A robot's battery is reached through an opening in its sheet-metal deck. The lid also carries the paint canister. Rain and spilled paint must stay out, so the joint needs a seal.

From the opening's centre:
- opening 196 × 266, corner radius 12;
- four stops hold the lid 2.0 above the deck. They are 7.1 in diameter, at ±110 and ±143;
- the lid has 4 mm drain holes at ±110 and ±71.5, which must drain outside the seal;
- four M4 screws in thin sheet pull the lid down;
- the lid comes off often, and the seal must stay in place on the deck.

Quantity: 200 a year.

The stops set the gap, so the seal only has to fill it with some pressure. Foam 3 thick is squeezed by a third to 2. At about 0.05 N/mm², its 7,400 mm² push back with some 370 N, which four M4 screws hold easily. Solid rubber squeezed as far would push far harder and bow the lid.

The cells are closed, so water does not soak through. An adhesive face keeps it on the deck when the lid is lifted.

The frame is 8 wide and follows the opening's edge, 212 × 282 outside with corners of 20. The drain holes begin 108 from the middle and the foam ends at 106, so they stay outside it. A steel-rule die cuts it as one ring, with no joint to leak.

The part in CadQuery (millimetres):

```python
"""Rail gasket."""

import cadquery as cq

GASKET_T = 3
OPENING = (196, 266)
OPENING_R = 12
OPENING_SEAL = 8


def slab(size, low, high, r):
    return (
        cq.Workplane("XY", origin=(0, 0, low))
        .rect(*size)
        .extrude(high - low)
        .edges("|Z")
        .fillet(r)
    )


gasket = slab(
    [size + 2 * OPENING_SEAL for size in OPENING], 0, GASKET_T, r=OPENING_R + OPENING_SEAL
).cut(slab(OPENING, 0, GASKET_T, r=OPENING_R))

result = gasket
```
